- Pushes a strip of staples along a stapler's steel channel until the last one is used.
- Positions are from the hinge axis, forward; heights from the channel's floor.
- Channel: 9.7 mm wide, walls 0.8 mm, open above. A slot in each wall, 1.4 mm high and centred 3.6 mm up, runs from 7.9 to 37.0 mm with 0.4 mm corner radii; behind 10 mm the walls step outward, to 11.4 mm apart at 7 mm.
- Staples: crowns 4.9 mm up. The pushing face must reach 54.6 mm, and draw back to 27.9 mm for loading, where fixed ears at 7 mm stop whatever runs in the slots.
- An extension spring, 4.5 mm outside, hooks on at the rear, 3.9 mm up, and passes forward over the middle. It pulls forward and up with 0.7 to 2.3 N, and up and back with up to 2.8 N during loading.
- A lip 1.8 mm high stands at 3.0 to 3.8 mm.
- Runs dry, indoors. 20,000 a year.

Sliding dry on steel under as little as 0.7 N calls for a low-friction material, so this is moulded in acetal. It is an open box, 9.4 mm wide and 4 mm high, with 1 mm walls and 1° of draft. The lugs sit at its rim, where the mould parts, so no side cores are needed.

The two travel limits set the length. With 3.2 mm lugs at the rear end, a 20.8 mm body puts them at the slot's front for the last staple and against the fixed ears for loading. Being near the hook, they take the spring's lift without jamming. They reach 0.55 mm under the walls, and bevels clear the slot's round corners.

Two horns raise the face by 0.9 mm to the crowns and stand 5 mm apart, which lets the spring through. The hook's post leans back, which clears the lip when the pusher is lowered in behind the slots. It stands on a rib, and a toe keeps the loop on when the pull reverses.

The model, in FreeCAD:

```python
"""Pusher, from the foot of its face: y runs forward, and z up from the channel's floor."""

import math

import FreeCAD as App
import Part
from FreeCAD import Vector

PUSHER_X, PUSHER_H, PUSHER_WALL = 4.7, 4, 1
PUSHER_L, PUSHER_R, DRAFT, PUSHER_TAIL = 20.8, 0.3, 1, 1.7
HORN_X, HORN_H = 2.5, 0.9  # two horns carry its face up to the crowns, and the feed spring passes between them
BEVEL = 0.15
LUG_L, LUG_X, LUG_H, POST_W, HOOK_L, TOE_H = 3.2, 5.4, 0.8, 1.6, 1.6, 2
LUG_BEVEL, LUG_TAPER = 0.3, 0.25  # they clear the slot's round front corner and its rear end
POST_Y = -PUSHER_L - PUSHER_TAIL
POST = [(-20.2, 0), (-15, 0), (-15, PUSHER_WALL), (-19.6, 1.7), (POST_Y + POST_W, PUSHER_H),
        (POST_Y, PUSHER_H), (POST_Y, 3)]
POST_R = 1
TOL = 1e-4


def drafted_block(half_x, setback, bottom):
    """Block PUSHER_L long, from PUSHER_H down to bottom, that narrows downwards on all sides."""
    inset = (PUSHER_H - bottom) * math.tan(math.radians(DRAFT))
    back = setback + PUSHER_L
    # The wedge tapers along its y, which then turns up to z
    wedge = Part.makeWedge(
        -half_x + inset, bottom, setback + inset, setback, -half_x,
        half_x - inset, PUSHER_H, back - inset, back, half_x,
    )
    wedge.rotate(Vector(0, 0, 0), Vector(1, 0, 0), 90)
    return wedge


def extrude_profile(points):
    """Profile in y and z, POST_W wide about the middle."""
    corners = [Vector(-POST_W / 2, y, z) for y, z in points]
    return Part.Face(Part.makePolygon(corners + corners[:1])).extrude(Vector(POST_W, 0, 0))


pocket = drafted_block(PUSHER_X - PUSHER_WALL, PUSHER_WALL, PUSHER_WALL)
horns = [
    Part.makeBox(PUSHER_X - HORN_X, PUSHER_WALL, HORN_H, Vector(x, -PUSHER_WALL, PUSHER_H))
    for x in (-PUSHER_X, HORN_X)
]
pusher = drafted_block(PUSHER_X, 0, 0)
pusher = pusher.makeChamfer(PUSHER_R, [
    e for e in pusher.Edges
    if e.CenterOfMass.z < TOL and abs(e.CenterOfMass.x) > PUSHER_X / 2
])
pusher = pusher.cut(pocket)
# The pocket's floor and front corners
pocket_box = App.BoundBox(
    -PUSHER_X + PUSHER_WALL / 2, 1 - PUSHER_L, PUSHER_WALL / 2,
    PUSHER_X - PUSHER_WALL / 2, -PUSHER_WALL / 2, PUSHER_H - 0.1,
)
pusher = pusher.makeFillet(PUSHER_R, [e for e in pusher.Edges if pocket_box.isInside(e.CenterOfMass)])
pusher = pusher.fuse(horns).removeSplitter()
pusher = pusher.makeChamfer(BEVEL, [
    e for e in pusher.Edges
    if e.CenterOfMass.z > PUSHER_H + HORN_H - TOL and e.CenterOfMass.y > -TOL
])

lug_end = Part.Face(Part.makePolygon([
    Vector(LUG_X - LUG_TAPER, -PUSHER_L, PUSHER_H),
    Vector(LUG_X, -PUSHER_L, PUSHER_H),
    Vector(LUG_X, -PUSHER_L + LUG_L / 2, PUSHER_H),
    Vector(LUG_X - LUG_TAPER, -PUSHER_L, PUSHER_H),
])).extrude(Vector(0, 0, -LUG_H))
lug = Part.makeBox(
    2 * (LUG_X - PUSHER_X), LUG_L, LUG_H,
    Vector(2 * PUSHER_X - LUG_X, -PUSHER_L, PUSHER_H - LUG_H),
)
lug = lug.makeChamfer(LUG_BEVEL, [
    e for e in lug.Edges
    if e.CenterOfMass.y > -PUSHER_L + LUG_L - TOL and e.CenterOfMass.z > PUSHER_H - TOL
])
lug = lug.cut(lug_end)

# Hook on its tail; the toe keeps the feed spring on when the open top pulls up and back
post = extrude_profile(POST)
post_corner = Vector(0, *POST[3])
post = post.makeFillet(POST_R, [
    min(post.Edges, key=lambda e: e.CenterOfMass.distanceToPoint(post_corner))
])
hook = extrude_profile([
    (POST_Y - HOOK_L, PUSHER_H + LUG_H),
    (POST_Y + POST_W, PUSHER_H + LUG_H),
    (POST_Y + POST_W, PUSHER_H),
    (POST_Y - HOOK_L + LUG_H, PUSHER_H),
    (POST_Y - HOOK_L + LUG_H, PUSHER_H + LUG_H - TOE_H),
    (POST_Y - HOOK_L, PUSHER_H + LUG_H - TOE_H),
])

other_lug = lug.mirror(Vector(0, 0, 0), Vector(1, 0, 0))
result = pusher.fuse([lug, other_lug, post.fuse(hook)]).removeSplitter()
Part.show(result)
```
